In a palletizing arm, a crank at the shoulder moves the upper arm through one long rod. Design that rod.

Its two pins are 945 apart and parallel. On each runs a sealed spherical roller bearing, 30 x 62 x 25, which the rod holds. Each end works in a fork 50 wide, together with a 2 mm thrust washer, 80 across, on either side. Eye and washers run between a spacer and a shoulder on the pin, whose faces are 40.4 apart.

The rod pulls and pushes with up to 23 kN in normal work and 57 kN at the drive's peak. In its tightest position the crank's round hub, 152 in radius, lies in the rod's own plane. The hub's centre is then 362 along from the crank's pin and 169 to one side of the line between the pins. The other side is free. It works indoors, millions of strokes, one per arm and 120 a year.

A straight bar doesn't fit: only 17 mm remain between the pin line and the crank's hub. The rod is therefore bowed to the free side. Its inner edge there runs 17 mm beyond the pin line, which leaves 34 mm to the hub.

The bow costs bending. Where it is narrowest the rod is about 51 wide and 32 thick, and its middle lies 41 mm off the line of pull. At 57 kN that gives about 220 MPa, and at 23 kN about 90. Ductile iron bears that, and sand casting gives the curved shape directly, with a shallow flute in each face.

The eyes are 96 across and 36 wide, so with both washers they take 40 of the 40.4 between spacer and shoulder. Each bearing is pressed in against a shoulder and held by a circlip. Both eyes are milled in one set-up and honed, so that they are parallel.

The part in build123d (millimetres):

```python
"""Drive rod."""

import math
from dataclasses import dataclass, replace
from functools import cache
from build123d import *

UP, DOWN = (0, 0, 1), (0, 0, -1)
BOTTOM = (Align.CENTER, Align.CENTER, Align.MIN)


@dataclass(frozen=True)
class Holes:
    """Like holes. points: their mouths; way: out of the metal; sink: a counterbore's diameter and depth."""
    points: list
    way: tuple
    d: float
    depth: float
    through: bool = False
    pitch: float = 0
    sink: tuple = (0, 0)
    reamed: bool = False

    @property
    def core(self):
        return round(self.d - self.pitch + 0.01, 1) if self.pitch else self.d

    @property
    def drilled(self):
        return self.depth if self.through else self.depth + 2 * self.pitch + self.reamed

    def at(self, place):
        way = (place * Pos(self.way)).position - place.position
        return replace(self, points=[tuple((place * Pos(p)).position) for p in self.points], way=tuple(way))

    def seats(self, lift=0):
        return [Plane(p, z_dir=self.way).offset(lift - self.sink[1]).location for p in self.points]


def grid(xs, ys, zs):
    return [(x, y, z) for x in xs for y in ys for z in zs]


def clear(points, way, d, depth, sink=(0, 0)):
    return Holes(points, way, d, depth, True, sink=sink)


LOWER_LENGTH = 945
DRAFT = 1.2
LEAD_IN = 1
PRESS = 0.05
EYE_HALF = 18
ROD_BEARING = (30, 62, 25)  # 22206 with seals, greased for life
RING_HALF = ROD_BEARING[2] / 2
EYE_BORES = [Holes([(0, 0, EYE_HALF)], UP, ROD_BEARING[1] - PRESS, EYE_HALF + RING_HALF),
             Holes([(0, 0, -EYE_HALF)], DOWN, 56, EYE_HALF - RING_HALF, True)]
CLIP_D = 65
CLIP_GROOVE = (RING_HALF, RING_HALF + 2.15)
DRIVE_ROD = [(0, -44), (130, -38, 200), (320, 17, 200), (430, 17, 600), (620, -8, 400), (820, -45, 300),
             (LOWER_LENGTH, -44),
             (LOWER_LENGTH, 44), (640, 52, 900), (340, 73, 900), (0, 44)]
DRIVE_ROD_HALF, DRIVE_EYE_R, DRIVE_ROD_FLUTE = 16, 48, (450, 39, 330, 20, -3.5)
ROD_FIXTURE_HOLES = clear(grid((90, 850), [0], [DRIVE_ROD_HALF]), UP, 6.6, 2 * DRIVE_ROD_HALF)


def outline(corners, plane=Plane.XY):
    """A sketch through corners (x, y) or (x, y, radius)."""
    with BuildSketch(plane) as sketch:
        Polygon(*[c[:2] for c in corners], align=None)
        for x, y, radius in (c for c in corners if any(c[2:])):
            fillet(sketch.vertices().sort_by_distance((x, y, 0))[0], radius)
    return sketch.sketch


def oblong(x, y, length, width, angle=0, plane=Plane.XY):
    with BuildSketch(plane) as sketch:
        with Locations((x, y)):
            SlotOverall(length, width, rotation=angle)
    return sketch.sketch


def boss(x, y, radius, root, face, edge=0):
    """A round cast boss along z that narrows from its root to its face."""
    taper = abs(face - root) * math.tan(math.radians(DRAFT))
    return ring([(0, root), (radius, root), (radius - taper, face, edge), (0, face)]).moved(Pos(x, y))


def slab(corners, root, face, edge=5):
    """A cast plate along z that narrows from its root to its face, with that face's edges rounded."""
    with BuildPart() as part:
        extrude(outline(corners), abs(face - root), taper=DRAFT)
        if edge:
            fillet(part.faces().sort_by(Axis.Z)[-1].edges(), edge)
    return (part.part if face > root else part.part.mirror(Plane.XY)).moved(Pos(0, 0, root))


def ring(corners):
    with BuildPart() as part:
        revolve(outline(corners, Plane.XZ), Axis.Z)
    return part.part


def cut_round(holes, corners):
    tool = ring(corners)
    with Locations(*holes.seats(holes.sink[1])):
        add(tool, mode=Mode.SUBTRACT)


def drill(*sets):
    """Drilled, counterbored, reamed and tapped holes."""
    for holes in sets:
        r, core, (sink_d, sink_depth) = holes.d / 2, holes.core / 2, holes.sink
        mouth = [(sink_d / 2, 1), (sink_d / 2, -sink_depth), (r, -sink_depth)] if sink_d else [(r, 0)]
        if holes.pitch and not holes.through:
            end = [(r, -holes.depth), (core, -holes.depth), (core, -holes.drilled), (0, -holes.drilled)]
        else:
            end = [(r, -holes.drilled), (0, -holes.drilled)]
        cut_round(holes, [(0, mouth[0][1]), *mouth, *end])


def bore(*sets):
    """Flat-bottomed seats with a lead-in."""
    for holes in sets:
        r = holes.d / 2
        cut_round(holes, [(0, 0), (r + LEAD_IN, 0), (r, -LEAD_IN), (r, -holes.depth), (0, -holes.depth)])


def eye_seat(x):
    bore(*[b.at(Pos(x, 0)) for b in EYE_BORES])
    with Locations((x, 0, CLIP_GROOVE[0])):
        Cylinder(CLIP_D / 2, CLIP_GROOVE[1] - CLIP_GROOVE[0], align=BOTTOM, mode=Mode.SUBTRACT)


@cache
def drive_rod_skin(stock=0):
    with BuildPart() as part:
        add(slab(DRIVE_ROD, 0, DRIVE_ROD_HALF))
        add([boss(x, 0, DRIVE_EYE_R, 0, EYE_HALF + stock) for x in (0, LOWER_LENGTH)])
        extrude(oblong(*DRIVE_ROD_FLUTE, Plane.XY.offset(DRIVE_ROD_HALF)), -6, taper=30, mode=Mode.SUBTRACT)
        mirror(about=Plane.XY)
    return part.part


with BuildPart() as part:
    add(drive_rod_skin())
    eye_seat(0)
    eye_seat(LOWER_LENGTH)
    drill(ROD_FIXTURE_HOLES)

result = part.part
```
